This is the fixed foot of a floor-standing robot arm; 800 are needed a year. Heights are from the floor, radii from the upright swivel axis. A reducer seats at 160: body 300 across and 42 deep, flange 347, sixteen M12 on a 324 circle. Its grease must stay in round a turning 70 mm sleeve that ends at 86 and runs in an 85 x 8 lip seal. A stop slider needs a 28 wide track on radius 190, floor at 155, end centres 160.3° and 269.7° anticlockwise from the front. It hits with 48 kN. The deck turns above 207; its 24 mm stop pin, on radius 190, reaches down to 187 and pushes the slider. A zero pointer sits at 188, 246 behind the axis, on two M5 20 apart. At the rear, 383 from the axis, a 320 x 120 connector plate centred at 66 takes six M6; nine lines run from it to the axis. The arm tips the foot with 7,800 N m at peak. The floor area is 750 x 550. Dust and coolant splash are normal.

The foot needs a stiff ring under the reducer, a closed grease room and a cable way, all in one piece. Ductile iron, sand cast on one core, gives that at 800 a year without welding.

The ring is 436 mm across with a 20 mm wall, but only 10 mm outside the slider's track, and 11 mm all round above 184, where the stop pin passes. Its ledge is 32 mm thick, enough for 23 mm of M12 thread. Below it a 12 mm pan floor holds the lip seal and closes the grease room, with a drain through the side.

The foot plate is 456 mm square and 32 thick, with eight holes for M20 in two rows 394 apart. Tipping about one edge, the far row of four carries 7,800 / (4 x 0.425) = 4.6 kN a bolt, far below what an M20 holds.

A box with 13 mm walls runs to the rear for the cables. A screwed cover closes the underside. Reducer seat, seal seat and track are all milled from above, and the slider's track is open at the top because the deck holds the slider down. But the deck runs 4 mm above the rim, so coolant gets into the track. With no way out it would creep under the reducer's flange to the four 8 mm tooling holes, 1.5 mm inside the flange's edge, and through them into the cable room. The slider fills the track to 0.1 mm a side and would dam it. So a groove 6 mm wide and 3 deep runs along the middle of the track's floor, passing under the slider, and a 6 mm hole at 265° drains it through the ring's side. The hole's middle is at 150, 2 mm under the groove's floor, so that the drill stays in metal below the track and opens the groove from beneath. After milling, the four tooling holes in the ledge are shut with 8 mm expander plugs of the pull type, which need no shoulder, set 2 mm under the reducer's seat.

The part in FreeCAD (millimetres):

```python
"""Base."""

import math
import FreeCAD as App
import Part
from FreeCAD import Vector

STOCK = 3
GATE_STOCK = 6
DRAFT, BLEND = 1.5, 4  # of castings: degrees, and the radius where two walls meet
WIDE_FIT = 0.07  # a seat over 200 across is milled to the middle of H9, round an h7 pilot
LEAD = 0.6  # lead-in of bores and spigots
DRILL_POINT = 140
PITCH = {5: 0.8, 12: 1.75}


def polar(radius, angle, at=(0, 0)):
    return (at[0] + radius * math.cos(math.radians(angle)), at[1] + radius * math.sin(math.radians(angle)))


def ring(circle, count, start=0, at=(0, 0)):
    """Places evenly spaced on a bolt circle."""
    return [polar(circle / 2, start + 360 * k / count, at) for k in range(count)]


def grid(width, height, at=(0, 0)):
    """The four corners of a rectangle, anticlockwise."""
    return [(at[0] + u * width / 2, at[1] + v * height / 2) for u, v in ((1, -1), (1, 1), (-1, 1), (-1, -1))]


def outline(points):
    """A wire through (place, corner radius)."""
    bends = []
    for k, (p, r) in enumerate(points):
        if not r:
            bends.append((p, None, p))
            continue
        a = (points[k - 1][0] - p).normalize()
        b = (points[(k + 1) % len(points)][0] - p).normalize()
        half = a.getAngle(b) / 2
        reach = r / math.tan(half)
        middle = (a + b).normalize() * (r / math.sin(half) - r)
        bends.append((p + a * reach, p + middle, p + b * reach))
    edges = []
    for k, (start, middle, end) in enumerate(bends):
        edges.append(Part.LineSegment(bends[k - 1][2], start).toShape())
        if middle:
            edges.append(Part.Arc(start, middle, end).toShape())
    return Part.Wire(edges)


def corners(width, height, radius, at, level):
    """The corners of a level rounded rectangle, each with its radius."""
    return [(Vector(x, y, level), radius) for x, y in grid(width, height, at)]


def slab(width, height, radius, at, level, tall, draft, edge):
    """A rounded rectangle drawn up from a level, with draft, its far edge rounded."""
    inset = tall * math.tan(math.radians(draft))
    low = outline(corners(width, height, radius, at, level))
    high = outline(corners(width - 2 * inset, height - 2 * inset, radius - inset, at, level + tall))
    solid = Part.makeLoft([low, high], True, True)
    return solid.makeFillet(edge, [e for e in solid.Edges if e.CenterOfMass.z > level + tall - 0.01])


def turned(profile, place=Vector(0, 0, 0), way=Vector(0, 0, 1)):
    """A profile of (radius, level) or (radius, level, corner radius) revolved about an axis through a place."""
    wire = outline([(Vector(p[0], 0, p[1]), p[2] if len(p) > 2 else 0) for p in profile])
    solid = Part.Face(wire).revolve(Vector(0, 0, 0), Vector(0, 0, 1), 360)
    solid.Placement = App.Placement(place, App.Rotation(Vector(0, 0, 1), way))
    return solid


def blended(shape, other, radius):
    """Two pieces joined, with a fillet where their walls meet."""
    whole = shape.fuse(other).removeSplitter()
    old = Part.makeCompound(shape.Edges + other.Edges)
    seam = []
    for e in whole.Edges:
        middle = Part.Vertex(e.valueAt((e.FirstParameter + e.LastParameter) / 2))
        if middle.distToShape(old)[0] > 0.01:
            seam.append(e)
    return whole.makeFillet(radius, seam)


def cylinder(d, low, high, at=(0, 0)):
    return Part.makeCylinder(d / 2, high - low, Vector(at[0], at[1], low))


def fitted(d, level, depth):
    """A round seat with a lead-in."""
    r = d / 2
    return turned([(0, 0), (r + LEAD, 0), (r, -LEAD), (r, -depth), (0, -depth)], Vector(0, 0, level))


def tip(r):
    """Length of a drill's point."""
    return r / math.tan(math.radians(DRILL_POINT / 2))


def tapped(place, way, d, depth, pitch, on=0):
    """A blind tapped hole; on: how deep the drill runs on."""
    core = (d - pitch) / 2
    drilled = on or depth + 2 * pitch
    return turned([(0, 0), (d / 2, 0), (d / 2, -depth), (core, -depth), (core, -drilled), (0, -drilled - tip(core))], place, way)


def curved_slot(radius, width, start, end, level, depth):
    """A round-ended slot about the origin: the radius of its middle, and the angles of its ends' centres."""
    def spot(r, angle, at=(0, 0)):
        return Vector(*polar(r, angle, at), level)

    inner, outer, middle = radius - width / 2, radius + width / 2, (start + end) / 2
    wire = Part.Wire([
        Part.Arc(spot(outer, start), spot(outer, middle), spot(outer, end)).toShape(),
        Part.Arc(spot(outer, end), spot(width / 2, end + 90, polar(radius, end)), spot(inner, end)).toShape(),
        Part.Arc(spot(inner, end), spot(inner, middle), spot(inner, start)).toShape(),
        Part.Arc(spot(inner, start), spot(width / 2, start - 90, polar(radius, start)), spot(outer, start)).toShape(),
    ])
    return Part.Face(wire).extrude(Vector(0, 0, -depth))


# cycloidal reducer, hollow unit 200
RV_CIRCLE, RV_COUNT, RV_SCREW, RV_BODY, RV_BACK, RV_OUTPUT = 324, 16, 12, 300, 42, 280
FOOT, FOOT_THICK, FOOT_CORNER, SOLE_STOCK = 456, 32, 28, 4
FOOT_HOLES = grid(400, 394) + grid(320, 394)
TOOLING = 8  # holes by which the large castings are held on the mill
FOOT_TOOLING, LEDGE_TOOLING = grid(240, 416), ring(336, 4, 45)  # the ledge's four are plugged after milling, against coolant
BASE_R, BASE_TOP, BASE_WALL, BASE_TAPER = 218, 203, 20, 4
BASE_REAR = -383
BOX_WIDE, BOX_TOP, BOX_WALL, BOX_FRONT = 344, 135, 13, -60  # the fronts of box and hump end inside the round body
HUMP_WIDE, HUMP_TOP, HUMP_FRONT = 256, 190, -100
SWIVEL_SEAT, SWIVEL_LEDGE, SWIVEL_RECESS = 160, 32, 356
PAN_R, PAN_LOW, PAN_FLOOR, PAN_SEAL, DRAIN_Z, DRAIN_RIB = 161, 88, 100, (70, 85, 8), 106, 26  # closes the swivel's grease room below
BOX_FLOOR, SILL, HARNESS_WAY = 10, 22, (200, 105)
FLOOR_COVER_D, FLOOR_COVER_Z, FLOOR_COVER_HOLES = 422, 8, ring(410, 8, 22.5)
STOP_PIN_Z = 187
STOP_PIN_R = 190
STOP_PIN_ANGLE = 35
SLIDER_WIDE = 28
SLIDER_HALF = 8
SLIDER_TRAVEL = 18
SLIDER_PLAY = 0.1
SLIDER_Z = 155
CRUSH_TUBE = 20
CRUSH_LENGTH = 100
CRUSH_SOCKET = (20.2, 10)
CRUSH_ROOT = SLIDER_WIDE / 2 - SLIDER_PLAY - CRUSH_SOCKET[1]  # a crush tube in each end of the slider lies on the chord from the centre of that round end to the centre of the track's
CRUSH_ARC = 2 * math.degrees(math.asin((CRUSH_ROOT + CRUSH_LENGTH - math.sqrt(SLIDER_WIDE ** 2 - CRUSH_TUBE ** 2) / 2) / (2 * STOP_PIN_R)))
TRACK_START, TRACK_END = [STOP_PIN_ANGLE + 180 + way * (SLIDER_HALF + CRUSH_ARC + SLIDER_TRAVEL) for way in (-1, 1)]
TRACK_DRAIN = (polar(STOP_PIN_R, 265)[0], SLIDER_Z - 5)  # x, z: low enough that the drill stays in metal until it opens the groove's floor
PANEL_Z = 66
PANEL_WINDOW = (276, 82)
PANEL_HOLES = grid(300, 102, (0, PANEL_Z)) + [(0, PANEL_Z - 51), (0, PANEL_Z + 51)]
INDEX_X = -236
INDEX_HOLES_APART = 20
INDEX_FOOT = 10
INDEX_HOLES = [(INDEX_X - INDEX_FOOT, y) for y in (-INDEX_HOLES_APART / 2, INDEX_HOLES_APART / 2)]
INDEX_SEAT = HUMP_TOP - 2
DRAIN_LEVEL = BASE_R - BASE_TAPER / 2


def base_outside():
    sole = -SOLE_STOCK
    base = slab(FOOT, FOOT, FOOT_CORNER, (0, 0), sole, FOOT_THICK + SOLE_STOCK, DRAFT, 4)
    for wide, rear, front, high in ((BOX_WIDE, BASE_REAR - 5, BOX_FRONT, BOX_TOP), (HUMP_WIDE, BASE_REAR + 4, HUMP_FRONT, HUMP_TOP)):
        block = slab(front - rear, wide, 14, ((front + rear) / 2, 0), sole, high + SOLE_STOCK, DRAFT, 8)
        base = blended(base, block, BLEND + 1)
    body = Part.makeCone(BASE_R, BASE_R - BASE_TAPER, BASE_TOP + STOCK - sole, Vector(0, 0, sole))
    return blended(base, body, BLEND + 1)


def base_core():
    room, ledge, bore, rear = BASE_R - BASE_WALL, SWIVEL_SEAT - SWIVEL_LEDGE, RV_BODY / 2 - STOCK, BASE_REAR + BOX_WALL
    recess, hole = SWIVEL_RECESS / 2 - STOCK, PAN_SEAL[0] / 2 - 1
    core = slab(-rear - 150, BOX_WIDE - 2 * BOX_WALL, 8, ((rear - 150) / 2, 0), BOX_FLOOR, BOX_TOP - BOX_WALL - BOX_FLOOR, DRAFT / 2, 6)
    core = core.fuse(slab(-rear - 154, HUMP_WIDE - 2 * BOX_WALL - 6, 8, ((rear - 146) / 2, 0), 100, HUMP_TOP - BOX_WALL - 100, DRAFT, 6))
    core = core.cut(Part.makeCone(BASE_R, BASE_R - BASE_TAPER, BASE_TOP + 40, Vector(0, 0, -40)))
    core = core.fuse(slab(100, HARNESS_WAY[0], 8, (-BASE_R, 0), SILL, HARNESS_WAY[1] - SILL, DRAFT, 12))
    window = outline([(Vector(BASE_REAR - 12, y, z), 12) for y, z in grid(*PANEL_WINDOW, (0, PANEL_Z))])
    core = core.fuse(Part.Face(window).extrude(Vector(BOX_WALL + 20, 0, 0)))
    core = core.fuse(turned([(0, -30), (room, -30), (room - 4, ledge, 10), (PAN_R, ledge, 2), (PAN_R - 1, PAN_LOW, 6), (hole, PAN_LOW), (hole, PAN_FLOOR), (bore, PAN_FLOOR, 2), (bore, SWIVEL_SEAT + STOCK),
                             (recess, SWIVEL_SEAT + STOCK, 4), (recess, BASE_TOP + STOCK), (recess - 2, BASE_TOP + 30), (0, BASE_TOP + 30)]))
    core = core.removeSplitter()
    r, y = DRAIN_RIB / 2, PAN_R - 5
    rib = Part.Wire([
        Part.Arc(Vector(-r, y, DRAIN_Z), Vector(0, y, DRAIN_Z - r), Vector(r, y, DRAIN_Z)).toShape(),
        Part.LineSegment(Vector(r, y, DRAIN_Z), Vector(r, y, ledge)).toShape(),
        Part.Arc(Vector(r, y, ledge), Vector(0, y, ledge + r), Vector(-r, y, ledge)).toShape(),
        Part.LineSegment(Vector(-r, y, ledge), Vector(-r, y, DRAIN_Z)).toShape(),
    ])
    return core.cut(Part.Face(rib).extrude(Vector(0, BASE_R - PAN_R, 0)))


outside = base_outside()
core = base_core()

UP, DOWN = Vector(0, 0, 1), Vector(0, 0, -1)
zero_mark = outline(corners(36, 52, 7, (INDEX_X - INDEX_FOOT + 3, 0), HUMP_TOP + 1))
seal_low = PAN_FLOOR - PAN_SEAL[2]
bolt_top = FOOT_THICK + 1
track_drain_depth = BASE_R - STOP_PIN_R + 2

cuts = [
    # tooling holes in foot and ledge
    [cylinder(TOOLING, -SOLE_STOCK - 1, FOOT_THICK, p) for p in FOOT_TOOLING],
    [cylinder(TOOLING, SWIVEL_SEAT - SWIVEL_LEDGE - 1, SWIVEL_SEAT + STOCK, p) for p in LEDGE_TOOLING],
    # sole
    [Part.makeBox(620, 470, SOLE_STOCK + 1, Vector(-80 - 310, -235, -SOLE_STOCK - 1))],
    # floor cover seat
    [cylinder(FLOOR_COVER_D + 2, 0, FLOOR_COVER_Z)],
    # floor cover screws
    [tapped(Vector(x, y, FLOOR_COVER_Z), DOWN, 5, 10, PITCH[5]) for x, y in FLOOR_COVER_HOLES],
    # rim
    [cylinder(2 * BASE_R, BASE_TOP, BASE_TOP + GATE_STOCK + 1)],
    # reducer recess
    [cylinder(SWIVEL_RECESS, SWIVEL_SEAT, BASE_TOP)],
    # way for the stop pin
    [cylinder(2 * STOP_PIN_R + SLIDER_WIDE - 2, STOP_PIN_Z - 3, BASE_TOP)],
    # slider's track
    [curved_slot(STOP_PIN_R, SLIDER_WIDE, TRACK_START, TRACK_END, BASE_TOP, BASE_TOP - SLIDER_Z)],
    # track's drain groove: coolant passes under the slider
    [curved_slot(STOP_PIN_R, 6, TRACK_START, TRACK_END, SLIDER_Z, 3)],
    # reducer seat
    [fitted(RV_BODY + WIDE_FIT, SWIVEL_SEAT, RV_BACK + 1)],
    # seal seat
    [fitted(PAN_SEAL[1], PAN_FLOOR, PAN_SEAL[2])],
    # way for the sleeve
    [cylinder(PAN_SEAL[0] + 4, PAN_LOW - 1, seal_low)],
    # reducer screws
    [tapped(Vector(x, y, SWIVEL_SEAT), UP, RV_SCREW, 23, PITCH[RV_SCREW]) for x, y in ring(RV_CIRCLE, RV_COUNT, 180 / RV_COUNT)],
    # floor bolts
    [turned([(0, 0), (17, 0), (17, -2.5), (11, -2.5), (11, -bolt_top), (0, -bolt_top)], Vector(x, y, bolt_top)) for x, y in FOOT_HOLES],
    # zero mark seat
    [Part.Face(zero_mark).extrude(Vector(0, 0, INDEX_SEAT - HUMP_TOP - 1))],
    # zero mark screws
    [cylinder(5, INDEX_SEAT - BOX_WALL, INDEX_SEAT, p) for p in INDEX_HOLES],
    # panel face
    [Part.makeBox(6, 360, 150, Vector(BASE_REAR - 6, -180, 65 - 75))],
    # panel screws
    [Part.makeCylinder(3, BOX_WALL + 2, Vector(BASE_REAR, y, z), Vector(1, 0, 0)) for y, z in PANEL_HOLES],
    # swivel grease drain
    [tapped(Vector(0, DRAIN_LEVEL, DRAIN_Z), Vector(0, 1, 0), 10, 11, 1, on=DRAIN_LEVEL - RV_OUTPUT / 2)],
    # track drain
    [turned([(0, 0), (3, 0), (3, -track_drain_depth), (0, -track_drain_depth - tip(3))], Vector(TRACK_DRAIN[0], -BASE_R, TRACK_DRAIN[1]), Vector(0, -1, 0))],
]

casting = outside.cut(core)
for cut in cuts:
    for room in cut:
        casting = casting.cut(room)

result = casting.removeSplitter()
Part.show(result)
```
